The outlet valve of a hand-pumped hydraulic jack is a loose 5 mm steel ball. This part keeps the ball in its room and lets the oil past.

1. Measure from the cylinder floor, downwards. The part sits in an iron pocket 9 mm across and 3.5 mm deep, and must not stand above the floor.
2. Below the pocket is the ball's room, 6 mm across and on the same axis. The seated ball's top is 5.2 mm below the floor.
3. The ball may lift between 1 and 2 mm.
4. The open area must exceed that of the 3.5 mm way that feeds the valve.
5. A flat washer is later clamped on the floor and covers up to 1.6 mm of the pocket's edge on one side. Until then the part must stay in by itself.
6. It works in mineral oil at up to 58 MPa, equal on all sides.
7. 100,000 a year.

The oil pressure is equal all round, so the keeper only has to stop a light ball. PA6 is strong enough and resists oil, and injection moulding forms the whole part in one shot.

It is a ring 3.3 mm high with a bar across it. The full-height bar ends level with the pocket's floor, which gives the ball 5.2 - 3.5 = 1.7 mm of lift. At 1.5 mm wide, the bar leaves a window on each side, together about 23 mm² against 9.6 mm² for the feed way. The windows' 6.4 mm circle is wider than the ball's room, so the ring does not narrow the flow.

The outside is 9.2 mm, which is 0.2 mm tight in the pocket and holds the keeper until the washer traps its rim. A taper at the bottom edge starts it in the pocket. The windows have 1 degree of draft for the core.

The ring is 0.2 mm lower than the pocket is deep. At the full 3.5 mm, moulding and machining tolerances could leave it about 0.1 mm above the floor. Even if the keeper rose to the washer, the ball's lift would be 1.7 + 0.2 = 1.9 mm, still within the limit.

CAD program (CadQuery, mm):

```python
"""Ball keeper. The outlet ball lifts against the bar, and the oil passes on both sides of it. The cylinder washer overlaps its rim.

z = 0 is the pocket's floor, 3.5 mm below the cylinder floor, and z points up.
"""

import math

import cadquery as cq

KEEPER_D, KEEPER_H, KEEPER_WALL, KEEPER_BAR = 9, 3.3, 1.3, 1.5  # 0.2 lower than the pocket is deep
PLASTIC_TIGHT = 0.2


def turned(*profile):
    """A solid of revolution about z, from (radius, height) corners."""
    return cq.Workplane("XZ").polyline(profile).close().revolve(360, (0, 0), (0, 1))


r = (KEEPER_D + PLASTIC_TIGHT) / 2
bore = KEEPER_D / 2 - KEEPER_WALL
draft = KEEPER_H * math.tan(math.radians(1))

# The bar narrows upwards as the bore widens
bar = (
    cq.Workplane("YZ")
    .polyline([
        (-KEEPER_BAR / 2, 0),
        (KEEPER_BAR / 2, 0),
        (KEEPER_BAR / 2 - draft, KEEPER_H),
        (-KEEPER_BAR / 2 + draft, KEEPER_H),
    ])
    .close()
    .extrude(KEEPER_D / 2, both=True)
)
passages = turned((0, 0), (bore, 0), (bore + draft, KEEPER_H), (0, KEEPER_H)).cut(bar)

keeper = turned((0, 0), (r - 0.3, 0), (r, 0.6), (r, KEEPER_H), (0, KEEPER_H)).cut(passages)

result = keeper
```
